At the rear root corner of a flapping forewing, five rods and pins meet. This fitting joins them, carries the hindwing's hinge and stops the hindwing from rising. Ten left-hand ones are needed a year, and ten mirrored.

Datum: the flap axis; s outward, y back from the servo flanges, z up.

- Root rod, 4 mm: comes from the front along s = 24, z = 0, and ends at y = 226.
- Hinge pin, 3 mm: on the same line, from y = 228 to the rear.
- Steel pivot pin, 2 mm: on the flap axis, from y = 231 to 249. It turns in a frame eye whose face is at y = 242.
- Trailing edge rod, 1.5 mm: from (28, 234, 1.25), outward and 7° to the rear.
- Brace, 1.5 mm: from (33, 226, −3.6), outward and 65° to the front.
- The hindwing's finger, from y = 235 back, rests with the middle of its underside at s = 11.8, z = 1.8, and slopes 4° up outward with the hindwing. Measured along the hindwing and square to it, that is 12 mm inboard of the hinge and 2.65 above it.
- A return spring's lower leg presses down at s = 32 to 37, y = 240.6, 2.65 below the hinge.
- Hindwing lift turns it by 0.19 N m about the hinge.

Five sockets, in three directions and at three heights, rule out a simple machined block, so this is a PA12 powder print with drilled sockets.

Root rod and hinge pin share one sleeve, 6.4 mm across and 30 mm long, which keeps them in line. A 2 mm wall separates their ends. The root rod sits 16 mm deep, and its glue carries the hindwing's torque: 190 / (201 × 2) = 0.5 MPa in shear.

A 3 mm plate reaches inboard to the pivot pin's boss. The pin is held for 9 mm, and its boss ends at y = 240, 2 mm clear of the frame's eye. On this plate stands the stop pad, 5 × 5 mm, tilted by the hindwing's 4° so that the finger lands flat. It takes 190 / 12 = 16 N.

A block ties the trailing rod's and the brace's sockets to the main sleeve. Under the spring, a 2.5 mm lug runs back past the sleeve to catch the leg.

The model, in OpenSCAD:

```openscad
// Left corner connector. Ends the root rod, trailing rod and brace, carries the pivot pin on the flap axis and the hindwing's hinge pin, and has the hindwing's stop pad and the lug for its spring.

$fn = 96;
eps = 0.01;

HIND_RISE = 4;
FORE_SKIN_Z = 2;
GLUE_GAP = 0.1;
// sockets are printed so much under size, and drilled
SLEEVE_WALL = 1.2;
LEAD_IN = 0.3;
PRINT_UNDER = 0.05;

// The end of a rod in its socket: where it lies, the way the rod leaves, the rod's diameter and the socket's depth.
// seat = [s, y, z, angle, d, depth]
function angle(seat) = seat[3];
function d(seat) = seat[4];
function depth(seat) = seat[5];

// The seat of a rod that lies against the underside of a skin.
function under(skin_z, s, y, angle, d, depth) = [s, y, skin_z - d / 2, angle, d, depth];

ROOT_ROD = under(FORE_SKIN_Z, 24, -8, 90, 4, 22);
ROOT_LENGTH = 234;
ROOT_END = [ROOT_ROD.x, ROOT_ROD.y + ROOT_LENGTH, ROOT_ROD.z, angle(ROOT_ROD) + 180, d(ROOT_ROD), 16];
TRAIL_ROOT = under(FORE_SKIN_Z, 28, 234, 7, 1.5, 13);
BRACE = [33, 226, -3.6, -65, 1.5, 10];
CORNER_Y = 240;
PIVOT_D = 2;
PIVOT_DEPTH = 9;
PIVOT_BOSS = 5.6;
HINGE_PIN = [ROOT_ROD.x, 228, ROOT_ROD.z, 90, 3, 12];
CORNER_ARM = [[0, 233], [23, 227], [23, CORNER_Y], [0, CORNER_Y]];
CORNER_ARM_T = 3;
// the hindwing's stop, inboard of its hinge
FINGER_S = -12;
FINGER_W = 5;
FINGER_Y = 235;
SPRING_WIRE = 0.7;
SPRING_R = 2.3;
SPRING_SEAT = SPRING_R + SPRING_WIRE / 2;
LUG_S = [8, 14];
LUG_L = 3.5;
LUG_T = 2.5;

PIVOT = [0, CORNER_Y - PIVOT_DEPTH, 0, 90, PIVOT_D, PIVOT_DEPTH];
CORNER_SEATS = [ROOT_END, HINGE_PIN, TRAIL_ROOT, BRACE, PIVOT];

// The hindwing's coordinates within the forewing's.
module hind_hinge() {
    translate([ROOT_ROD.x, 0, ROOT_ROD.z])
        rotate([0, -HIND_RISE, 0])
            children();
}

// Puts z along the way the rod leaves its seat.
module along(seat, run = 0) {
    translate([seat.x, seat.y, seat.z])
        rotate([0, 90, angle(seat)])
            translate([0, 0, run])
                children();
}

// A countersink in a mouth that faces along z.
module lead_in(d) {
    translate([0, 0, -LEAD_IN - eps])
        cylinder(h = LEAD_IN + 2 * eps, r1 = d / 2 - eps, r2 = d / 2 + LEAD_IN + eps);
}

module sleeve(seat) {
    along(seat, -SLEEVE_WALL)
        cylinder(h = depth(seat) + SLEEVE_WALL, d = d(seat) + 2 * SLEEVE_WALL);
}

module socket(seat, gap = GLUE_GAP) {
    bore = d(seat) + gap - PRINT_UNDER;
    along(seat)
        cylinder(h = depth(seat) + SLEEVE_WALL, d = bore);
    along(seat, depth(seat))
        lead_in(bore);
}

module plate(points, z, thickness) {
    translate([0, 0, z - thickness / 2])
        linear_extrude(thickness)
            polygon(points);
}

difference() {
    union() {
        along(ROOT_END, ROOT_END.y - CORNER_Y)
            cylinder(h = depth(ROOT_END) + CORNER_Y - ROOT_END.y, d = d(ROOT_END) + 2 * SLEEVE_WALL);
        along(PIVOT, -SLEEVE_WALL)
            cylinder(h = depth(PIVOT) + SLEEVE_WALL, d = PIVOT_BOSS);
        plate(CORNER_ARM, 0, CORNER_ARM_T);
        translate([ROOT_ROD.x, BRACE.y - 4, BRACE.z])
            cube([BRACE.x - ROOT_ROD.x + 2, TRAIL_ROOT.y - BRACE.y + 5, ROOT_ROD.z - BRACE.z]);
        for (seat = [TRAIL_ROOT, BRACE])
            sleeve(seat);
        hind_hinge()
            translate([FINGER_S - FINGER_W / 2, FINGER_Y, SPRING_SEAT - CORNER_ARM_T])
                cube([FINGER_W, FINGER_W, CORNER_ARM_T]);
        translate([ROOT_ROD.x + LUG_S[0], BRACE.y, ROOT_ROD.z - SPRING_SEAT - LUG_T])
            cube([LUG_S[1] - LUG_S[0], CORNER_Y + LUG_L - BRACE.y, LUG_T]);
    }
    for (seat = CORNER_SEATS)
        socket(seat);
}
```
